A level meter shows eight points of light on a stereo's front. The lamps sit on a board well behind the meter's window, and this part brings their light forward.

Datum: x from the meter's centreline, h up from the table, z forward.
- Lamps: x = ±6, ±18, ±30 and ±42 mm, h = 43 mm. The board's face is at z 35.9; lamps and solder need the first 6 mm in front of it.
- Bezel, moulded in polystyrene: its wall runs from z 63.2 to 64.5 and has a 3 mm hole in line with each lamp. The part is fixed to the back of this wall.
- Window: its back face is at z 64.55 and must not be pushed.
- A key's bar passes below, up to h = 38 mm.
- Indoor use, no load.
- Quantity: 100,000 a year.

Eight separate rods would each need placing, so one clear acrylic moulding carries all eight on a bar 90 × 5 × 1.55 mm, glued behind the bezel's wall.

Behind the bar, each rod tapers from 3.6 mm to about 3.1 mm and ends at z 42.4, just clear of the lamps. The taper lets the rods leave the mould. In front, 2.5 mm stubs enter the 3 mm holes. That gives 0.25 mm of play all round, so the outermost stubs, 42 mm from the middle, still enter if the two mouldings differ in shrinkage by 0.25/42 = 0.6%.

The stubs stop at z 64.4, 0.15 mm short of the window. The gate is at one end of the bar, away from the light paths.

The part in CadQuery (millimetres):

```python
"""Light guide. A rod carries each lamp's light to a matt end behind the pane."""

import math

import cadquery as cq

WINDOW_T = 1.5
METER_FRONT = 66
METER_LAMPS = [(12 * (i - 3.5), 43) for i in range(8)]
LAMP_HOLE, LAMP_PLAY = 3, 0.5  # the light guide's rods enter all eight holes, however the two mouldings shrink
GUIDE_ZS = METER_FRONT - 4.4, METER_FRONT - 2.85  # the light guide's bar lies behind the bezel's wall
BOARD_FACE = 35.9

(back, front), (_, h) = GUIDE_ZS, METER_LAMPS[0]
guide = (
    cq.Workplane("XY", origin=(0, h, back))
    .rect(METER_LAMPS[-1][0] - METER_LAMPS[0][0] + 6, 5)
    .extrude(front - back)
    .edges("|Z")
    .fillet(1)
)

# The rods narrow towards the board by a draft of 0.8 degrees.
length = back - (BOARD_FACE + 6.5)
rod = cq.Solid.makeCone(
    3.6 / 2,
    3.6 / 2 - length * math.tan(math.radians(0.8)),
    length,
    cq.Vector(0, 0, back),
    cq.Vector(0, 0, -1),
)
rods = cq.Workplane("XY").pushPoints(METER_LAMPS).eachpoint(lambda place: rod.moved(place))

tips = (
    cq.Workplane("XY", origin=(0, 0, front))
    .pushPoints(METER_LAMPS)
    .circle((LAMP_HOLE - LAMP_PLAY) / 2)
    .extrude(METER_FRONT - WINDOW_T - 0.1 - front)
)

result = guide.union(rods).union(tips)
```
